At each joint of a robot arm a hollow pin is drawn up into an aluminium link by this piece, which spans the pin's bore in the link's web. Taking heights from the web's top, the bore is 30 mm across, the pin ends 1 mm below with four M5 threads on a 21.5 mm circle, and the pocket above is 52 mm across and 13.8 mm deep under a cover plate, screw heads included. The four screws pull with 24 kN together, a 3 mm lead in a grommet for an 8.5 mm hole passes through the middle of one joint in three, and 120 are needed a year.

This is a thick washer with five holes, so it is laser-cut from 304 plate and drilled. Stainless steel needs no coating that could settle under the screws' load.

It is 46 mm across, which leaves 3 mm all round in the pocket to set it down by hand. On the soft aluminium web it bears on a ring from 30 to 46 mm, about 950 mm²: 24,000 / 950 = 25 N/mm², which the web bears easily.

The screws sit 4.25 mm inside the bore's edge, so the plate has only a short lever to bend over. It is 6.35 mm thick; with 5 mm screw heads the stack is 11.4 mm high and stays under the cover plate.

Every cap gets the 8.5 mm middle hole, though only one in three passes a lead. One piece then fits every joint, and none can be mixed up.

The part in CadQuery (millimetres):

```python
"""Pin cap."""

import cadquery as cq

CLEAR = {3: 3.4, 4: 4.5, 5: 5.5, 6: 6.6, 8: 9, 10: 11}
GROMMET_D = 8.5
PIN_CAP_D = 46
PIN_CAP_T = 6.35
PIN_SCREW_R = 10.75

result = (
    cq.Workplane("XY")
    .circle(PIN_CAP_D / 2)
    .circle(GROMMET_D / 2)
    .extrude(PIN_CAP_T)
    .faces(">Z")
    .workplane(origin=(0, 0, PIN_CAP_T))
    .polarArray(PIN_SCREW_R, 45, 360, 4)
    .hole(CLEAR[5])
)
```
